Each end of a low driverless carrier needs a roof over its sensors, level with the lifting table at 470 mm above the ground when that is down. It rests on a riser of 2 mm aluminium 5052-H32 sheet whose top is at 467 and which is 600 mm wide at its inner end, narrowing to 532 at its outer end; measured from the carrier's middle, the riser runs from 374 to 595, the table ends at 358, the end wall's face is at 670 and the side walls' faces are 390 off the centre line. Scanners stand under the corners, up to 463 high, and five deck screws with 10 mm heads lie below it, at 656 along and 0 and ±250 across, and at 540 along and ±368 across; they must be reachable from above. Expect a hand leaning on a corner with 100 N, and 80 pieces a year.

The heights leave exactly 3 mm for the sheet. I use aluminium 5052-H32, which welds to the riser and keeps the removable hood light.

The plate is 762 × 298 with 10 mm corners, so it covers the sensors' heads, stays inside the walls and keeps 11 mm from the table. A corner stands out about 136 mm from the riser. With 100 N on it, the weakest section, 153 wide between two screw notches and 100 mm from the corner, sees 100 × 100 ÷ (153 × 3²/6) = 44 MPa, so it needs no folded edge, which would also hang into the scanners' view.

Five notches, 12 wide and open to the edge, let a driver straight down to the deck screws. Three are in the outer edge and one in each side. The whole outline is one laser cut with no bend.

The part in CadQuery (millimetres):

```python
"""Canopy. The notches let a driver down to the deck screws.

x and y are measured from the carrier's middle, y outward; z = 0 is the underside, 467 above the ground.
"""

import cadquery as cq

DECK_END_Y, DECK_END_X = 656, (-250, 0, 250)  # screws
DECK_SIDE_X, DECK_SIDE_Y = 368, (190, 226, 540)
CANOPY_T = 3
CANOPY_W = 762
CANOPY_IN = 369
CANOPY_OUT = 667
DRIVER_NOTCH = 12


def pair(across, x=0, y=0):
    return [(x - across / 2, y), (x + across / 2, y)]


end_notches = (
    cq.Workplane("XY")
    .pushPoints([(x, DECK_END_Y + 20) for x in DECK_END_X])
    .slot2D(40 + DRIVER_NOTCH, DRIVER_NOTCH, 90)
    .extrude(CANOPY_T)
)
side_notches = (
    cq.Workplane("XY")
    .pushPoints(pair(2 * DECK_SIDE_X + 40, y=DECK_SIDE_Y[2]))
    .slot2D(40 + DRIVER_NOTCH, DRIVER_NOTCH)
    .extrude(CANOPY_T)
)

canopy = (
    cq.Workplane("XY", origin=(0, (CANOPY_IN + CANOPY_OUT) / 2, 0))
    .box(CANOPY_W, CANOPY_OUT - CANOPY_IN, CANOPY_T, centered=(True, True, False))
    .edges("|Z")
    .fillet(10)
    .cut(end_notches)
    .cut(side_notches)
)

result = canopy
```
